The cover round a pipette's row of eight tips also pushes them off. Heights count from the top of the seated tips' collars.

- Tips: pitch 9 mm, collars 5.6 mm, seated 5 mm deep. The cones above them are at most 3.7 mm thick where the cover crosses them.
- Travel: 7 mm down. The user's force may reach 35 N, of which return springs take 6 N as the tips begin to move. Rough handling: 50 N.
- Frame inside: 70.2 mm long, 16.6 mm deep over its screws; its neck is 25 mm across up to 74 mm. Its lower face, at 4.5 mm, stops the cover's return.
- Top plate: sits on the rim at 86.7 mm. Two catches, 5 mm wide, reach 42.6 mm from the centre, with upper faces at 81 mm.
- Outside: 105 × 36 mm at most.
- Comes off by hand for cleaning; ethanol, 121 °C steam.
- 10,000 a year.

Stripping eight tips at once would add up eight peak forces. The floor's underside is therefore bowed: it stands 1.55 mm above the middle collars and about 0.4 mm higher over the outer ones, so the middle tips release first.

The holes are 4.3 mm. They clear the cones by 0.3 mm a side and still overlap each collar by 0.65 mm. The floor is 2.95 mm thick in the middle. Even if two tips there took all 50 N, the strip between them would bend at 25 × 16.9 / 4 / (4.7 × 2.95² / 6) = 15 MPa.

Above the floor it is a deep cup with 1.6 mm walls. They lean outward by 0.7° or more, so that 82 mm of depth releases from the core. A bulge on each face makes room for the 25 mm neck, and an ear at each end houses a catch. The catches snap into windows, where they must be pressed in to free the cover. Their tips lie 1.4 mm behind the ear's face and have to go in another 0.8 mm, too deep for a finger in a window of 5.6 × 2.8 mm that just clears the catch. Each window therefore runs from its upper edge at 81 mm down through the ear's bottom at 74.5 mm, so that a fingertip reaches the catch from below. The opening begins 40.2 mm from the centre; the catch stands 2.4 mm proud of that, and still 1.6 mm when pressed in. The window is 14 mm wide, because the ear is up to 13.7 mm wide there and a narrower one would leave sharp stubs beside the finger.

PP is moulded for this because it withstands ethanol and steam.

The part in FreeCAD (millimetres):

```python
"""Casing. Its origin lies 1.5 mm above the top of the seated tips' collars.

The heights among the constants count from the tips' lower ends, 32 mm below the top of the collars.
"""

import FreeCAD as App
import Part
from FreeCAD import Vector
from math import cos, radians, tan

CHANNELS = [9 * (k - 3.5) for k in range(8)]  # pitch 9, for 96-well plates
CASING_Z, BOW, SEAM_Z, PLATE_TOP, WALL = 33.5, 0.55, 118.7, 124.3, 1.6
CASING_ROWS = [(CASING_Z, 37, 10, 2), (SEAM_Z, 39.8, 11.5, 3.3), (PLATE_TOP, 39.6, 11.3, 3.3)]  # height, half width, half depth, bevel
BULGE_ROWS = [(38, 9.7), (47, 12.6), (56, 14.3), (65, 15), (SEAM_Z, 16), (PLATE_TOP, 15.8)]  # height, half depth
BULGE_FLAT, EAR_X, EAR_R, EAR_Z = 11.8, 36, 8.6, 106.5
CATCH_X, CATCH_Z = 41.7, 113
EYE_W, EYE_H = 14, CATCH_Z - EAR_Z  # wider than the ear there and open at its bottom, for a fingertip
FRAME_Z = 36.5


def turned(*points):
    """The outline (radius, height) revolved about z."""
    outline = [Vector(r, 0, z) for r, z in points]
    face = Part.Face(Part.makePolygon(outline + outline[:1]))
    return face.revolve(Vector(0, 0, 0), Vector(0, 0, 1), 360)


def bevelled(half_w, half_d, bevel, z, radius=1.2):
    """The wire of a rectangle with bevelled corners, each bend rounded."""
    x, y = half_w - bevel, half_d - bevel
    corners = [Vector(px, py, z) for px, py in (
        (half_w, -y), (half_w, y), (x, half_d), (-x, half_d),
        (-half_w, y), (-half_w, -y), (-x, -half_d), (x, -half_d))]
    reach = radius * tan(radians(22.5))
    depth = radius / cos(radians(22.5)) - radius
    bends = []
    for i, corner in enumerate(corners):
        back = (corners[i - 1] - corner).normalize()
        ahead = (corners[(i + 1) % 8] - corner).normalize()
        inward = (back + ahead).normalize()
        bends.append((corner + back * reach, corner + inward * depth, corner + ahead * reach))
    edges = []
    for i, (start, middle, end) in enumerate(bends):
        edges.append(Part.LineSegment(bends[i - 1][2], start).toShape())
        edges.append(Part.Arc(start, middle, end).toShape())
    return Part.Wire(edges)


def casing_form(inset=0):
    """Casing and top plate together: a bevelled slab, a bulge on each face and an ear at each end."""
    def slab(rows, ruled=True):
        plans = [bevelled(half_w - inset, half_d - inset, bevel - 0.3 * inset, z - CASING_Z)
                 for z, half_w, half_d, bevel in rows]
        return Part.makeLoft(plans, True, ruled, False, 8)

    seam, top, ear = SEAM_Z - CASING_Z, PLATE_TOP - CASING_Z, EAR_Z - CASING_Z + inset
    bulge = [(z, BULGE_FLAT + 7, half_d, 7) for z, half_d in BULGE_ROWS]
    lug = turned((0, ear), (EAR_R - 1.2 - inset, ear), (EAR_R - inset, seam), (EAR_R - 0.2 - inset, top), (0, top))
    lug = lug.makeFillet(4.5 - inset, [min(lug.Edges, key=lambda e: e.CenterOfMass.z)])
    return slab(CASING_ROWS).fuse([
        slab(bulge[:4], ruled=False),
        slab(bulge[3:]),
        lug.rotated(Vector(0, 0, 0), Vector(0, 0, 1), 180).translated(Vector(EAR_X, 0, 0)),
        lug.translated(Vector(-EAR_X, 0, 0)),
    ])


floor, seam = FRAME_Z - CASING_Z, SEAM_Z - CASING_Z
part = casing_form().cut(Part.makeBox(100, 40, 10, Vector(-50, -20, seam)))

# bowed, so that the middle tips go first
left, right = Vector(-40, -20, BOW * 1.3 + 0.05), Vector(40, -20, BOW * 1.3 + 0.05)
bow = Part.Arc(left, Vector(0, -20, 0.05), right).toShape()
sides = Part.makePolygon([right, Vector(40, -20, -1), Vector(-40, -20, -1), left])
part = part.cut(Part.Face(Part.Wire([bow] + sides.Edges)).extrude(Vector(0, 40, 0)))
part = part.makeFillet(1, min(part.Faces, key=lambda f: f.CenterOfMass.z).Edges)

part = part.cut(casing_form(WALL).cut(Part.makeBox(100, 40, floor + 1, Vector(-50, -20, -1))))
holes = [Part.makeCylinder(4.3 / 2, floor, Vector(x, 0, 0)) for x in CHANNELS]
windows = [Part.makeBox(5, EYE_W, EYE_H, Vector(x - 2.5, -EYE_W / 2, CATCH_Z - CASING_Z - EYE_H))
           for x in (-CATCH_X - 1, CATCH_X + 1)]  # windows for the catches
part = part.cut(holes + windows)

result = part
Part.show(result)
```
